Each arm of a reception robot is a hollow paddle in two halves, and this half, on the body's side, joins it to the shoulder and takes a visitor's sideways pull of 60 N, 252 mm from the shoulder axis: 15 N m. The turning hub ends in a face 38 mm across with six M4 threads on a 30 mm circle and a spigot 19 mm across and 2.5 long; the screw heads bear on a steel ring 42 mm across, and the halves meet 38 mm outboard of the hub's face. Their shared outline has a radius of 60 mm about the axis and 18 mm about a point 252 mm away, with joining screws 58 mm out, 24 to each side, and 228 mm out; near the tip nothing may stand more than 10 mm inward of the joint, as the head turns past, and a 42 mm hole in the body needs covering. Indoors; 2,000 a year.

Two thousand a year of a curved, ribbed shell call for injection moulding; ABS is tough enough for an arm that carries nothing. The wall is 2.5 mm.

A hollow stub, 58 mm across near its end, reaches to the hub and covers the hole in the body. The pull puts up to 2 × 15.1 / (6 × 0.015) = 336 N on one screw, so the stub's floor is 3 mm thick and the steel ring spreads the force.

Behind the stub the sideways pull has to cross a flat shell. A ring over the stub, seven spokes, two cross ribs and three long spars stiffen it. All but the ring are 1.7 mm thick, two thirds of the wall, to keep sink marks faint on the outside.

The half is 16 mm thick at the shoulder and thins to 7 at the tip, inside the head's limit. A tongue 2.2 mm high round the edge locates the other half, and the three joining screws sink into wells on the body's side, where visitors don't see them.

The part in build123d (millimetres):

```python
"""Arm inner."""

import math
from functools import cache
from build123d import *

CLEAR_M3 = 3.4
CLEAR_M4 = 4.5
WELL_M4 = 11
WALL = 3
GEAR_Z, GEAR_W = 15, 8  # the shoulder gear starts so far outward of CHEEK_X, and is so wide
FRICTION_T = 1
ARM_X = 171
ARM_R, TIP_R, ARM_L, ARM_HALF, ARM_WALL = 60, 18, 252, 16, 2.5
TIP_HALF = 7  # the inner half thins to this at the tip, and so passes the head at any pan and tilt
ARM_ROWS = [(0, 0), (4, -0.35), (8, -1.3), (12, -3.2), (14.6, -5.6), (ARM_HALF, -9)]  # from the seam, overhang
STUB_D = 60
ARM_SCREWS = [(58, -24), (58, 24), (228, 0)]
CHEEK_X = 80
HUB_L = 29
HUB_D = 38
HUB_PCD = 30
HUB_X = CHEEK_X + GEAR_Z + GEAR_W + FRICTION_T
HUB = ([(HUB_D, HUB_L), (19, HUB_L + 2.5)], [(12, HUB_L + 2.5)])
Y = Vector(0, 1, 0)
Z = Vector(0, 0, 1)


def polar(radius, degrees):
    return radius * math.cos(math.radians(degrees)), radius * math.sin(math.radians(degrees))


def circle_of(diameter, angles):
    return [polar(diameter / 2, a) for a in angles]


def cone(at, way, d, length, draft=0.0):
    """A pin that starts at a point with diameter d and widens by its draft along way."""
    plane = Plane(at, z_dir=way)
    return Solid.make_cone(d / 2, d / 2 + length * math.tan(math.radians(draft)), length, plane) if draft else Solid.make_cylinder(d / 2, length, plane)


def smooth(rows, count):
    """Rows at even steps on fair curves through the given ones."""
    steps = [math.dist(a, b) for a, b in zip(rows, rows[1:])]
    rates = [[(v - u) / h for u, v in zip(a, b)] for a, b, h in zip(rows, rows[1:], steps)]
    inner = [[2 * p * q / (p + q) if p * q > 0 else 0 for p, q in zip(a, b)] for a, b in zip(rates, rates[1:])]
    slopes, out = [rates[0], *inner, rates[-1]], []
    for i in range(count):
        s, k = i * sum(steps) / (count - 1), 0
        while k < len(steps) - 1 and s > steps[k]:
            s, k = s - steps[k], k + 1
        t, h = s / steps[k], steps[k]
        out.append([(1 + 2 * t) * (1 - t) ** 2 * a + t * (1 - t) ** 2 * h * p + t * t * (3 - 2 * t) * b + t * t * (t - 1) * h * q
                    for a, b, p, q in zip(rows[k], rows[k + 1], slopes[k], slopes[k + 1])])
    return out


def slopes_of(rows, k):
    before, after = rows[max(k - 1, 0)], rows[min(k + 1, len(rows) - 1)]
    return [(b - a) / (after[0] - before[0]) for a, b in zip(before, after)]


def hollow(rows, wall, sizes=1):
    """The rows of the room inside a wall: each row is a place along the loft, that many outward sizes, and what else it needs."""
    out = []
    for k, row in enumerate(rows):
        slopes = slopes_of(rows, k)[1:1 + sizes]
        mean = sum(slopes) / sizes
        shift = wall * mean / math.hypot(1, mean)
        out.append([row[0] + shift, *(r + s * shift - wall * math.hypot(1, s) for r, s in zip(row[1:], slopes)), *row[1 + sizes:]])
    return out


def paddle(z, overhang, length=ARM_L):
    """The arm's outline: two circles and their tangents, along x from the shoulder."""
    taper = (ARM_R - TIP_R) / ARM_L
    big, small, c = ARM_R + overhang, ARM_R - taper * length + overhang, math.sqrt(1 - taper**2)
    p = [Vector(big * taper, big * c, z), Vector(big * taper, -big * c, z), Vector(length + small * taper, -small * c, z), Vector(length + small * taper, small * c, z)]
    return Wire([Edge.make_three_point_arc(p[0], (-big, 0, z), p[1]), Edge.make_line(p[1], p[2]),
                 Edge.make_three_point_arc(p[2], (length + small, 0, z), p[3]), Edge.make_line(p[3], p[0])])


def inner_half(x):
    """How thick the arm's inner half is, so far from the shoulder."""
    return ARM_HALF - (ARM_HALF - TIP_HALF) * x / ARM_L


@cache
def arm_body(side, inset):
    """One half of the arm: side 1 looks outward, -1 toward the body."""
    rows = hollow(smooth(ARM_ROWS, 8), inset)
    rows[-1][0] = deep = ARM_HALF - inset
    thinning = (ARM_HALF - TIP_HALF) / ARM_L * (side < 0)
    return Solid.make_loft([paddle(side * z, overhang).rotate(Axis(Z * side * z, -Y), math.degrees(math.atan(thinning * max(z, 0) / deep))) for z, overhang in rows])


def paddle_prism(overhang, z0, z1):
    return Solid.extrude(Face(paddle(z0, overhang)), Z * (z1 - z0))


HUB_HOLES, STUB_HOLES = (circle_of(HUB_PCD, range(first, 360, 60)) for first in (30, 0))


def screw_well(at, way, floor, d=WELL_M4, hole=CLEAR_M4, length=34):
    """A sunk screw seat in a shell, its floor's inner face at a point: the tube, and what is cut from it."""
    at = Vector(at)
    return cone(at, way, d + 4.4, length, 1), [cone(at + way * floor, way, d, length, 1), cone(at - way, way, hole, floor + 2)]


def arm_wells():
    return [screw_well((x, y, -1), -Z, 2.5, 6.4, CLEAR_M3, inner_half(x) - 2) for x, y in ARM_SCREWS]


STUB_Z = HUB_X + HUB_L - ARM_X  # the face that lies on the hub


def stub_body(inset):
    with BuildPart() as stub:
        add(cone((0, 0, STUB_Z + inset), Z, STUB_D - 2 * inset - 2, -STUB_Z - ARM_HALF + 1.5, 2.5))
        fillet(stub.edges().sort_by(Axis.Z)[0], 4 - inset)
    return stub.part


def arm_ribs():
    """A ring over the stub, spokes to the rim and three spars: they take a sideways pull at the tip."""
    floor, high, rib = -1 - ARM_HALF, ARM_HALF, 1.7
    bars = [(Rot(0, 0, a) * Pos(25, 0), 50) for a in range(45, 360, 45)] + [(Pos(x, -55) * Rot(0, 0, 90), 110) for x in (100, 150)]
    bars += [(Pos(20, y), length) for y, length in ((-12, 175), (0, 194), (12, 175))]
    with BuildPart() as ribs:
        for start, length in bars:
            with BuildSketch(Plane.XY.offset(floor)), Locations(start):
                Rectangle(length, rib, align=(Align.MIN, Align.CENTER))
            extrude(amount=high, taper=0.6)
        add(cone(Z * floor, Z, STUB_D + 0.4, high, -0.6))
        add(cone(Z * floor, Z, STUB_D - 2 * WALL, high, 0.6), mode=Mode.SUBTRACT)
        add(arm_body(-1, ARM_WALL / 2), mode=Mode.INTERSECT)
    return ribs.part


@cache
def make_arm_inner():
    with BuildPart() as half:
        add(arm_body(-1, 0))
        add(arm_body(-1, ARM_WALL), mode=Mode.SUBTRACT)
        add(stub_body(0))
        add(paddle_prism(-1.3, 0, 2.2) - paddle_prism(0.1 - ARM_WALL, -1, 3))  # tongue of the lap seam
        add([post for post, _ in arm_wells()])
        add(arm_ribs())
        with BuildSketch(Plane.XY.offset(STUB_Z)):
            Circle(HUB[0][1][0] / 2 + 0.15)
            with Locations(*STUB_HOLES):
                Circle(CLEAR_M4 / 2)
        extrude(amount=WALL, mode=Mode.SUBTRACT)
        add([stub_body(WALL), *(cut for _, cuts in arm_wells() for cut in cuts)], mode=Mode.SUBTRACT)
    return half.part


result = make_arm_inner()
```
